On top of the gantry's beam a plastic cable chain, 324 mm wide and 46 mm high, rolls back and forth at up to 250 mm/s. Its lower run lies on a flat steel deck. Its upper run glides on the lower one, with its underside 49 mm above the deck. We need a wall on each side so that neither run wanders.

Take the chain's fixed pin as zero. The moving end travels between 336 and 3,136 mm, the lower run can lie flat as far as 4,171 mm, and the deck ends at 4,236 mm. The deck's rear edge is 176 mm from the chain's centreline. The bar that tows the chain crosses over the front wall, its underside 95 mm above the deck. The hoses and the heating lead cross there too, the lead lowest, its underside about 74 mm above the deck. Side loads are only rubbing. Ten walls a year, identical left and right.

A wall that only takes rubbing can be plain flat bar. I use 65 x 6 mm S355, sawn to length and welded on edge to the deck, then painted. Nothing needs drilling or bending.

Height is the real choice. The wall must cover the whole lower run and still catch the upper one, whose underside is at 49 mm. At 65 mm it overlaps the upper run by 16 mm and passes 30 mm under the tow bar. The heating lead is nearer, about 9 mm over the wall, so the wall should be no taller, and the lead must not sag onto it.

The length is 4,100 mm. Ending flush with the deck at 4,236 mm, the wall starts at 136 mm, so it covers the moving end's whole travel and reaches past the far end of the lower run at its longest. At 6 mm thick it fits between the chain's side, at 162 mm, and the deck's edge, at 176 mm, with room left for running play and a weld.

CAD program (OpenSCAD, mm):

```openscad
// Chain guide. The origin is on the deck at the middle of the wall's foot, 2,186 mm from the chain's fixed pin and 168 mm from its centreline; Z is up.

$fn = 96;

chain_guide = [4100, 6, 65];

// a wall of the trough in which the chain glides
module chain_guide() {
    translate([-chain_guide[0] / 2, -chain_guide[1] / 2, 0])
        cube(chain_guide);
}

chain_guide();
```
